Please design the cushion for a heel cup on a rehabilitation machine. The cup is a trough of 55 mm inside radius, running along the shin. Seen from the front it is 104 mm long and 72 mm wide, from 84 mm below the ankle axis to 20 mm above, with corners of 8 mm radius at the sole end and 14 mm at the top. Its sides rise 13 mm above its lowest line.

Two hook-and-loop strips, 16 x 50 mm and 1.5 mm thick when mated, lie across the cup, level with the axis and 55 mm below it. A 0.5 mm cloth tape will bind the cushion's edge.

Bare heels press on it with about 200 N at worst, and need a hollow curved to a circle at least 95 mm across. It comes off for washing after each patient.

A heel touches only part of the pad, say 40 x 50 mm, so 200 N presses with about 100 kPa; even over the whole 72 x 104 mm it would be 27 kPa. Either squeezes a soft foam flat, so the foam must be a firm closed-cell one that keeps over half its thickness at 100 kPa, such as cross-linked polyethylene of 70 kg/m³. Skin bears such a peak for moments, not for long. I take 5 mm of this foam, nylon-faced and pressed to the cup's curve: radius 55 on the back and 50 on the face, an arc of a circle 100 mm across that opens 68 mm wide. Pressed to shape, it lies in the trough without springing out, and the nylon face can be washed.

The back has two hollows, 17 x 51 mm and 1.5 mm deep, for the strips. The pad then rests on the cup all over instead of on two ridges, and 3.5 mm of foam stays above each strip.

The curved face would meet the upright sides in a sharp edge of about 45 degrees. I cut it level 13.5 mm above its lowest line, which leaves a land about 1.3 mm wide along the binding. The outline is 0.5 mm inside the cup's all round, the thickness of the tape.

CAD program (FreeCAD, mm):

```python
"""Heel pad, lying on its back: x runs up the shin from the ankle axis, z toward the leg from the face's lowest line."""

import math
import FreeCAD as App
import Part
from FreeCAD import Vector

PAD_T = 5
BINDING_T = 0.5
TAPE_T, TAPE_W, TAPE_PLAY = 1.5, 16, 0.5  # the hook-and-loop strips on which the pads peel off for washing, both halves mated
HEEL_TAPES = ((-55, 0), 50)
HEEL_RIM = 13.5
HEEL = dict(x0=-84, x1=20, width=72, corners=(8, 14), radius=50)


def polar(r, angle, about=(0, 0)):
    return about[0] + r * math.cos(math.radians(angle)), about[1] + r * math.sin(math.radians(angle))


def outline(wheels):
    """A plate's outline, anticlockwise round its corner radii."""
    arcs = []
    for k, (x, y, r) in enumerate(wheels):
        start = 180 + 90 * k
        arcs.append(Part.Arc(*(Vector(*polar(r, start + swept, (x, y)), 0) for swept in (0, 45, 90))))
    edges = []
    for arc, next_arc in zip(arcs, arcs[1:] + arcs[:1]):
        edges.append(arc.toShape())
        edges.append(Part.LineSegment(arc.EndPoint, next_arc.StartPoint).toShape())
    return Part.Face(Part.Wire(edges))


def limb(rest, depth):
    """The room of the leg in a rest, grown by depth; the pad's face lies on z = 0 in its middle."""
    x0, x1 = rest["x0"] - 40, rest["x1"] + 40
    return Part.makeCylinder(rest["radius"] + depth, x1 - x0, Vector(x0, 0, rest["radius"]), Vector(1, 0, 0))


def rest_wheels(rest):
    (a, b), half = rest["corners"], rest["width"] / 2
    return [(rest["x0"] + a, a - half, a), (rest["x1"] - b, b - half, b), (rest["x1"] - b, half - b, b), (rest["x0"] + a, half - a, a)]


def inside(wheels, by):
    return [(x, y, r - by) for x, y, r in wheels]


def layer(rest, prism, top, under):
    return prism.common(limb(rest, under)).cut(limb(rest, top))


def pad_plan(rest, high, low=-45):
    """The pad's outline as a prism."""
    face = outline(inside(rest_wheels(rest), BINDING_T))
    return face.translated(Vector(0, 0, low)).extrude(Vector(0, 0, high - low))


def rest_tape(rest, length, play=0.0):
    """A hook-and-loop strip across a rest; with play, the hollow for it."""
    dx, dy, dz = TAPE_W + 2 * play, length + 2 * play, rest["radius"]
    prism = Part.makeBox(dx, dy, dz, Vector(-dx / 2, -dy / 2, -dz / 2))
    return layer(rest, prism, PAD_T - TAPE_T, PAD_T + play)


def tape_rooms(rest, tapes):
    """The hollows in a pad's back, in which its strips lie."""
    places, length = tapes
    room = rest_tape(rest, length, TAPE_PLAY)
    return [room.translated(Vector(x, 0, 0)) for x in places]


pad = layer(HEEL, pad_plan(HEEL, HEEL_RIM), 0, PAD_T)  # a land in place of a feather edge
for room in tape_rooms(HEEL, HEEL_TAPES):
    pad = pad.cut(room)

result = pad.removeSplitter()
Part.show(result)
```
